A breaker's arc chute splits the arc between sixteen steel plates. The arc's moving end must get from the open contact fingers to the front of that stack, or only some of the plates will work. This part takes it there; 9,000 a year, three per breaker.

Places are (behind the breaker's face, above the cradle's underside), in mm.

- Two insulating side liners, 1.5 thick and 61 apart, hold the stack. At 171.4 each has two upright slots for this part, 2 wide and 9.5 long with round ends, centred at heights 308 and 328.
- The plates follow from 175.6 on, every 4.2. Their notch is 42 wide at height 272 and narrows to 4 at 296.
- Open, the fingers' tops lie near (203, 265). The middle one, 8 wide, draws the arc.
- The chute's front wall ends at 167.5, and its vent begins at height 352.
- It carries the arc of a 65 kA fault until current zero.

The horn is the stack's front plate with a tongue that reaches back to the open fingers. Both are one piece of 2 mm DC01 steel, cut and folded in a progressive die and nickel plated. Steel stands the arc's heat better than copper.

The tongue is 14 mm wide, 3 mm more on each side than the middle finger. It runs down from the plate to a height of 281 mm, then slopes back to (198, 270). Its tip is about 5 mm from the open fingers, close enough for the arc to jump across, while the fingers stay more than 3 mm below it as they swing. On its way it passes under the first six plates, inside their notches and at least 5 mm clear of their edges.

The arc's foot then runs forward and up the tongue, so the arc spans all sixteen plates.

The plate part is 61 mm wide and 42 mm high. Each side has two tabs, 8.06 mm high. The straight part of a slot is only 7.5 mm long, so the tabs' corners bite into its round ends and hold without fasteners.

CAD program (build123d, mm):

```python
"""Arc horn."""

import math
from functools import cache
from build123d import *

def polar(centre, radius, angle):
    return (centre[0] + radius * math.cos(math.radians(angle)), centre[1] + radius * math.sin(math.radians(angle)))


def heading(a, b):
    return math.degrees(math.atan2(b[1] - a[1], b[0] - a[0]))


def both(half):
    """A front outline from its right half, given from the bottom up."""
    return [*half, *[(-x, *rest) for x, *rest in reversed(half)]]


def corners(points):
    """Each corner of an outline: its place, its radius, the heading into it and the turn that it makes."""
    for before, here, after in zip([points[-1], *points], points, [*points[1:], points[0]]):
        way = heading(before, here)
        yield here[:2], here[2] if len(here) > 2 else 0, way, (heading(here, after) - way + 180) % 360 - 180


TIGHT = 0.03  # added to the top and bottom of each tab, which bite into the ends of its slot
PARTING = 205
SPLITTER_T, SPLITTER_PITCH, SPLITTER_Z, SPLITTER_TABS = 2, 4.2, (300, 342), [(304, 312), (324, 332)]
HORN_Y, *SPLITTERS = [PARTING + SPLITTER_PITCH * k for k in range(-8, 9)]
HORN_W, HORN_KNEE, HORN_TIP = 14, 281, (198, 270)
LINER_X = 30.5
LINER_T = 1.5
PLANES = {"x": lambda at: Plane.YZ.offset(at), "y": lambda at: Plane.XZ.offset(-at), "z": lambda at: Plane.XY.offset(at)}
RIGHT = (1, 0, 0)
REAR = (0, 1, 0)
UP = (0, 0, 1)
AXES = {"x": RIGHT, "y": REAR, "z": UP}


def outline(points):
    """A face through corners (u, v) or (u, v, radius)."""
    if sum(turn for *_, turn in corners(points)) < 0:
        points = points[::-1]
    runs = []
    for at, r, way, turn in corners(points):
        half = math.radians(abs(turn) / 2)
        crown = polar(at, r / math.cos(half) - r, way + turn / 2 + math.copysign(90, turn))
        runs.append([polar(at, -r * math.tan(half), way), crown, polar(at, r * math.tan(half), way + turn)] if r else [at])
    edges = []
    for run, following in zip(runs, [*runs[1:], runs[0]]):
        edges += [Edge.make_three_point_arc(*run)] if len(run) > 1 else []
        edges += [Edge.make_line(run[-1], following[0])] if math.dist(run[-1], following[0]) > 1e-6 else []
    return Face(Wire(edges))


def prism(axis, points, start, end, mode=Mode.ADD):
    extrude(PLANES[axis](start) * outline(points), amount=end - start, dir=AXES[axis], mode=mode)


def folded(axis, path, start, end, t, r=None):
    """Sheet of thickness t bent along its middle line path, with the inside radius r (t if not given)."""
    r, ways = r or t, [heading(a, b) for a, b in zip(path, path[1:])]
    faces = {1: [], -1: []}
    for at, way, onward in zip(path, [ways[0], *ways], [*ways, ways[-1]]):
        turn = (onward - way + 180) % 360 - 180
        for hand, face in faces.items():
            face.append((*polar(at, hand * t / 2 / math.cos(math.radians(turn / 2)), way + turn / 2 + 90), 0 if abs(turn) < 1e-6 else r if hand * turn > 0 else r + t))
    prism(axis, faces[-1] + faces[1][::-1], start, end)


def stack_edge():
    """The right edge of a plate of the stack, with its tabs for the liner."""
    tabs = [p for z0, z1 in SPLITTER_TABS for p in ((LINER_X, z0 - TIGHT), (LINER_X + LINER_T, z0 - TIGHT), (LINER_X + LINER_T, z1 + TIGHT), (LINER_X, z1 + TIGHT))]
    return [(LINER_X, SPLITTER_Z[0]), *tabs, (LINER_X, SPLITTER_Z[1], 2)]


@cache
def make_arc_horn():
    """Takes the arc over from the open fingers and leads it to the front of the stack, so that all the plates split it."""
    with BuildPart() as horn:
        prism("y", both(stack_edge()), HORN_Y - SPLITTER_T / 2, HORN_Y + SPLITTER_T / 2)
        folded("x", [(HORN_Y, SPLITTER_Z[0]), (HORN_Y, HORN_KNEE), HORN_TIP], -HORN_W / 2, HORN_W / 2, SPLITTER_T)
    return horn.part


result = make_arc_horn()
```
